An air cylinder inside a robot gripper needs its two ends closed. Both ends are the same, which makes 1,000 pieces a year.

Distances run along the bore from the cylinder's middle. The bore is 28 mm and opens to 31 mm from 46 out to the end face at 54. Air enters through a 3 mm hole in the wall at 38.5. Round that hole the bore is relieved, and it is back to full size only from 41.5 outward. The piston, 28 mm across, must be stopped at 37, and air must still reach its face from there. The wall has one 4.5 mm hole at 49.5, for an M4 screw pointing at the axis.

Air pressure is up to 6 bar. The part must come out for cleaning with a hand tool, and nothing may stick out past the end face. Oil mist gets everywhere.

At 6 bar the air pushes outward with π/4 × 28² × 0.6 = 369 N. One M4 screw carries that in shear at about 42 MPa, so a single radial thread, 9 mm deep, is enough, and one key takes the screw out.

It is a plain round plug, turned from 6061-T6 and black anodised. From the inside outward:

- A nose 18 mm across, from 37 to 40, stops the piston. It is narrower than the bore, so air from the side hole flows round it and onto the piston.
- A 27.95 mm body carries an O-ring of 24 × 2 in a groove centred at 43. The groove starts just past 41.5, so the ring seals on the full bore. It is squeezed by 15%.
- A 30.9 mm collar from 46 to 53 rests on the bore's step, which keeps the head from sliding inward. Outward the screw holds it, with about 0.25 mm of play in its hole. The collar ends 1 mm inside the end face.

The head must also come out for cleaning. With the screw gone, the O-ring still grips the bore, and a blank outer face, 1 mm inside the body, would give nothing to pull on. So there is a blind M4 thread in the middle of that face, 8 mm deep in a hole drilled 10 mm. The screw just removed then serves as the handle. This thread stays 1.8 mm clear of the radial hole's tip and doesn't reach the air side.

The part in CadQuery (millimetres):

```python
"""End head."""

import math
import cadquery as cq

EDGE = 0.5
PITCH = {2: 0.4, 2.5: 0.45, 3: 0.5, 4: 0.7, 5: 0.8, 6: 1, 8: 1.25}
GRIP_L = 108
BORE_D = 28
HEAD_D = 31
HEAD_L = 8
HEAD_SCREW_X = 49.5
STROKE = 8  # of each jaw
PISTON_L = 66


def tapped(d, length):
    """A thread of that length, along z from the origin, at its major diameter; it is drilled three pitches deeper, with the drill's point."""
    pitch = PITCH[d]
    r = (d - pitch) / 2
    depth = length + 3 * pitch
    return (
        cq.Workplane("XZ")
        .polyline([
            (0, -0.5),
            (d / 2, -0.5),
            (d / 2, length),
            (r, length),
            (r, depth),
            (0, depth + r * math.tan(math.radians(20))),
        ])
        .close()
        .revolve(360, (0, 0), (0, 1))
    )


HEAD_SCREW = 4
HEAD_STOP = PISTON_L / 2 + STROKE / 2  # where the piston meets an end head
HEAD_SEAL_X = 43
HEAD_PLAY = 0.05
SEAL_RING = (24, 2)


def seal_groove(r, z):
    """For an O-ring of SEAL_RING, on a round of radius r; z rises."""
    root, half = BORE_D / 2 - 0.85 * SEAL_RING[1], 0.68 * SEAL_RING[1]
    return [(r, z - half), (root, z - half), (root, z + half), (r, z + half)]


def end_head_profile():
    """Along z, from the gripper's middle."""
    r, face = BORE_D / 2 - HEAD_PLAY / 2, GRIP_L / 2
    flange_r = HEAD_D / 2 - 0.05
    nose = [
        (0, HEAD_STOP),
        (BORE_D / 2 - 5, HEAD_STOP),
        (BORE_D / 2 - 5, HEAD_STOP + 3),
        (r - EDGE, HEAD_STOP + 3),
        (r, HEAD_STOP + 3 + EDGE),
    ]
    flange = [
        (r, face - HEAD_L),
        (flange_r - 0.3, face - HEAD_L),
        (flange_r, face - HEAD_L + 0.3),
        (flange_r, face - 1 - EDGE),
        (flange_r - EDGE, face - 1),
        (0, face - 1),
    ]
    return nose + seal_groove(r, HEAD_SEAL_X) + flange


# One for the screw that holds the head, and one in the outer face, where the same screw serves as a handle to pull it out.
side_hole = (
    tapped(HEAD_SCREW, 9)
    .rotate((0, 0, 0), (0, 1, 0), -90)
    .translate((HEAD_D / 2, 0, HEAD_SCREW_X))
)
face_hole = (
    tapped(HEAD_SCREW, 8)
    .rotate((0, 0, 0), (1, 0, 0), 180)
    .translate((0, 0, GRIP_L / 2 - 1))
)

result = (
    cq.Workplane("XZ")
    .polyline(end_head_profile())
    .close()
    .revolve(360, (0, 0), (0, 1))
    .cut(side_hole)
    .cut(face_hole)
)
```
